Between the motor's reduction and the brush roller of a robot vacuum, one gear bridges the gap and turns on a fixed 2 mm steel pin. It is driven by a 12-tooth acetal pinion 15.6 mm away and drives a 28-tooth acetal gear 20.4 mm away; both are module 0.6, 20°, shifted +0.3. The greased case leaves it a room 26.6 mm across and 4.6 mm deep. The roller runs at 1,200 rpm either way, and a jam puts 0.25 N·m on the 28-tooth gear. Make 200,000 a year.

Both centre distances lead to the same answer: 2 × 15.6 / 0.6 − 12 and 2 × 20.4 / 0.6 − 28 each give 40 teeth. A shift of −0.3 balances the mates' +0.3, so both pairs mesh at their standard distance.

A jam puts 0.25 / 0.0084 = 30 N on a tooth. I use 4.1 mm of the 4.6 mm depth for width, which leaves room to float and gives about 30 / (4.1 × 0.6 × 0.30) = 41 MPa. The form factor is 0.30 where a standard 40-tooth gear has 0.39, because the negative shift and the backlash thin the teeth to 1.04 mm at the root. An idler's teeth are bent both ways in every turn, so I choose glass-filled nylon for strength. Against acetal mates it also avoids running like on like.

The gear is a plain disc with no hub or web. At this thickness it moulds soundly, and the whole width bears on the pin. The bore is 2.2 mm, loose enough for grease and for the 840 rpm it turns at.

The part in CadQuery (millimetres):

```python
"""Idler gear."""

import math
import cadquery as cq


def polar(r, angle, at=(0, 0)):
    return at[0] + r * math.cos(math.radians(angle)), at[1] + r * math.sin(math.radians(angle))


def tooth_outline(module, teeth, shift, z):
    """Involute spur teeth, 20 degrees, with moulding backlash and round roots; a tooth points along +x."""
    pitch_r, involute = module * teeth / 2, lambda a: math.tan(a) - a
    base_r, root_r, tip_r = pitch_r * math.cos(math.radians(20)), pitch_r + (shift - 1.25) * module, pitch_r + (shift + 0.95) * module
    at_pitch = (math.pi / 2 + 2 * shift * math.tan(math.radians(20)) - 0.1) / teeth + involute(math.radians(20))
    half = lambda r: math.degrees(at_pitch - involute(math.acos(min(base_r / r, 1))))
    low_r = max(base_r, root_r + 0.25 * module)
    mid_r = 0.55 * low_r + 0.45 * tip_r
    point = lambda r, hand, tooth: polar(r, 360 * tooth / teeth + hand * half(r))
    outline = cq.Workplane("XY", origin=(0, 0, z)).moveTo(*point(low_r, -1, 0))
    for k in range(teeth):
        outline = (
            outline.threePointArc(point(mid_r, -1, k), point(tip_r, -1, k))
            .lineTo(*point(tip_r, 1, k))
            .threePointArc(point(mid_r, 1, k), point(low_r, 1, k))
            .threePointArc(point(root_r, 0, k + 0.5), point(low_r, -1, k + 1))
        )
    return outline.close()


SHIFT = 0.3
PIN_D = 2
CASE_DEEP = 13
HEAD_LEVEL = (5.4, 9.5)
MODULES = (0.5, 0.6, 0.8)
IDLER_TEETH = 40

gear = tooth_outline(MODULES[1], IDLER_TEETH, -SHIFT, HEAD_LEVEL[0]).extrude(HEAD_LEVEL[1] - HEAD_LEVEL[0])
gear = gear.cut(cq.Workplane("XY").circle(PIN_D / 2 + 0.1).extrude(CASE_DEEP))

result = gear
```
